Design the sliding plate that links a linear guide to the bridge of a gantry. Datum: middle of the top face, y along the travel.

- Guide web from below: 22 mm wide, 148 mm long, top at z = -16.3. M6 screws at y = ±6.5 and ±19.5; 5 mm dowels at y = ±45, standing 7 mm up.
- Belt tensioners: 22 mm wide, 35 mm long, tops at z = -6.3, outer ends at y = ±120. Two M4 screws at x = ±5.5, z = -11.8 draw each inward with 1,100 N.
- Bridge plate on top: M6 screws at (±16, ±58.5), often undone; M6 slot nuts at (±30, ±80); 5 mm dowels at (-17.5, -85) and (17.5, 85).
- Grease enters at one side and leaves by a 2 mm pipe at (-9.3, 0), ending at z = -12.3.
- The fixed profile below peaks at z = -21.5 over 56 mm of width.
- Static load: 7,260 N down. 200 a year.

The two slots and the sloping underside run the full length, so the plate is sawn from a 6063-T6 extrusion, 80 mm wide and 240 mm long. It is 20.5 mm thick over the middle, 1 mm clear of the profile, and 12 mm at the edges.

A 22.1 mm groove seats the web. At each end it deepens into a 45 mm long pocket for a tensioner, which leaves a 10 mm gap inward. Only about 6 mm of it is travel, as the tensioner's square corners then meet the pocket's 4.5 mm corner radii. The pocket's end wall takes the M4 screws, tapped 16 mm deep, and 6.2 mm of plate stays above.

Aluminium threads wear when screws are often undone. The top therefore has M10 x 1.25 threads for solid M6 inserts at (±16, ±58.5), and four more at y = ±22.5.

Of each dowel pair, one sits in a reamed hole and the other in a 5.04 x 7 mm slot pointing at it. The pins' distance then need not match.

A cross drilling from an M4 nipple thread in the side meets the pipe's hole.

CAD program (CadQuery, mm):

```python
"""Base carriage."""

import math
import cadquery as cq

PROFILE_W = 80
SIDE = PROFILE_W / 2
LEAD_IN = 0.5
NECK_Z = 86
NECK_SCREW_Y, NECK_TAP = (-19.5, -6.5, 6.5, 19.5), 12.1
DOWEL_Y = (-45, 45)
DOWEL_D = 5
DOWEL_DEPTH = 7
CARRIAGE_L, CARRIAGE_TOP, CARRIAGE_EDGE_Z, CARRIAGE_Z, CARRIAGE_KEEL_W = 240, 102.3, 90.3, 81.8, 44
TOOL_SLOT, TOOL_SLOT_X = (6.4, 2.3, 12, 4.5), 30
INSERT_D = 10
INSERT_TAP = 12.5
INSERT_ACROSS, INSERT_ALONG = 32, (45, 117)
INSERTS = [(i * INSERT_ACROSS / 2, j * along / 2, 0) for along in INSERT_ALONG for j in (-1, 1) for i in (-1, 1)]
DOWEL_SLOT_W, DOWEL_SLOT_L, DOWEL_ROOM = 5.04, 7, DOWEL_DEPTH + LEAD_IN  # the second dowel of each pair stands in a slot
KEEL_GROOVE_W, END_POCKET_Y, END_POCKET_Z, END_POCKET_R = 22.1, 75, 96.1, 4.5
NIPPLE_Z, NIPPLE_SPOT_D, NIPPLE_SPOT_H, NIPPLE_TAP, GREASE_WAY = 92, 8, 2.5, 6.5, 29.5
FLAG_X, FLAG_TAP = 17, 8  # thread for a switch flag in each end
PIPE_HOLE = 2.05
PIPE = [(-9.3, 90), (-9.3, 77.45), (-19.5, 77.45), (-19.5, 53.5), (-2.5, 53.5)]
TENSION_X = 5.5
TENSION_Z = 90.5
TENSION_TAP = 16
PLATE_DOWELS = [(-17.5, -85), (17.5, 85)]  # into the carriage
THREAD_PITCH = {2: 0.4, 3: 0.5, 4: 0.7, 5: 0.8, 6: 1, INSERT_D: 1.25, 16: 1.5}


def drill_point(d):
    return d / 2 / math.tan(math.radians(59))


def core(d):
    return round(d - THREAD_PITCH[d], 1)


def core_depth(d, depth):
    return depth + 1.6 * THREAD_PITCH[d]


def drilled(*steps):
    """A hole of steps (diameter, depth) down from the origin, with a drill point at its end."""
    contour, top = [(0, 0)], 0
    for d, depth in steps:
        contour += [(d / 2, -top), (d / 2, -depth)]
        top = depth
    contour.append((0, -top - drill_point(steps[-1][0])))
    return cq.Workplane("XZ").polyline(contour).close().revolve(360, (0, 0), (0, 1)).val()


def tapped(d, depth):
    return drilled((d, depth), (core(d), core_depth(d, depth)))


def reamed(d, depth):
    return drilled((d, depth), (round(d - 0.2, 1), depth + 1))


def facing(hole, places, way):
    """The hole at each place, with its mouth towards way."""
    return cq.Workplane("XY").newObject([hole.moved(cq.Plane(at, None, way).location) for at in places])


def t_slot(mouth, lip, width, depth):
    """A T-slot's corners as (across, into the metal)."""
    half = [(mouth / 2, 0), (mouth / 2, lip), (width / 2, lip), (width / 2, lip + depth)]
    return [(-a, b) for a, b in half] + half[::-1]


def both_sides(half):
    return half + [(-x, y) for x, y in half[::-1]]


X, Y, Z = cq.Vector(1, 0, 0), cq.Vector(0, 1, 0), cq.Vector(0, 0, 1)


def carriage_bar():
    half = [(CARRIAGE_KEEL_W / 2, CARRIAGE_Z - CARRIAGE_TOP), (SIDE, CARRIAGE_EDGE_Z - CARRIAGE_TOP), (SIDE, 0)]
    half += [(TOOL_SLOT_X - a, -b) for a, b in t_slot(*TOOL_SLOT)]
    return (
        cq.Workplane("XZ", origin=(0, CARRIAGE_L / 2, 0))
        .polyline(both_sides(half))
        .close()
        .extrude(CARRIAGE_L)
        # keel
        .edges("|Y")
        .edges("<Z")
        .fillet(2)
        # sides
        .edges("|Y")
        .filter(lambda e: abs(e.Center().x) > SIDE - 0.01)
        .fillet(1.5)
        # tool slots
        .edges("|Y")
        .filter(lambda e: abs(abs(e.Center().x) - TOOL_SLOT_X) < TOOL_SLOT[2] / 2 + 0.1)
        .fillet(0.4)
    )


def dowel_seats(hole, slot, out):
    """A reamed hole, and a slot that points at it and takes up the error in the dowels' distance."""
    seat = cq.Workplane(cq.Plane(slot, cq.Vector(hole) - cq.Vector(slot), out))
    return facing(reamed(DOWEL_D, DOWEL_ROOM), [hole], out).add(
        seat.slot2D(DOWEL_SLOT_L, DOWEL_SLOT_W).extrude(-DOWEL_ROOM)
    )


inserts = True

seat = NECK_Z - CARRIAGE_TOP
keel_groove = cq.Workplane("XY", origin=(0, 0, seat)).rect(KEEL_GROOVE_W, CARRIAGE_L).extrude(-SIDE)
end_pockets = (
    cq.Workplane("XY", origin=(0, 0, END_POCKET_Z - CARRIAGE_TOP))
    .rarray(1, CARRIAGE_L, 1, 2)
    .rect(KEEL_GROOVE_W, CARRIAGE_L - 2 * END_POCKET_Y)
    .extrude(-SIDE)
    .edges("|Z")
    .fillet(END_POCKET_R)
)
part = carriage_bar().cut(keel_groove).cut(end_pockets)

part = part.cut(facing(tapped(6, NECK_TAP), [(0, y, seat) for y in NECK_SCREW_Y], -Z))
part = part.cut(dowel_seats(*[(0, y, seat) for y in DOWEL_Y], -Z))
for end in (-1, 1):
    tension = [(side * TENSION_X, end * END_POCKET_Y, TENSION_Z - CARRIAGE_TOP) for side in (-1, 1)]
    flag = (end * FLAG_X, end * CARRIAGE_L / 2, NIPPLE_Z - CARRIAGE_TOP)
    part = part.cut(facing(tapped(4, TENSION_TAP), tension, Y * end))
    part = part.cut(facing(tapped(4, FLAG_TAP), [flag], Y * end))

nipple = drilled(
    (NIPPLE_SPOT_D, NIPPLE_SPOT_H),
    (4, NIPPLE_SPOT_H + NIPPLE_TAP),
    (core(4), NIPPLE_SPOT_H + GREASE_WAY),
)
part = part.cut(facing(nipple, [(-SIDE, 0, NIPPLE_Z - CARRIAGE_TOP)], -X))
part = part.cut(
    cq.Workplane("XY", origin=(PIPE[0][0], 0, seat)).circle(PIPE_HOLE / 2).extrude(NIPPLE_Z - NECK_Z)
)
if inserts:
    part = part.cut(facing(tapped(INSERT_D, INSERT_TAP), INSERTS, Z))
    part = part.cut(dowel_seats(*[(x, y, 0) for x, y in PLATE_DOWELS], Z))

result = part
```
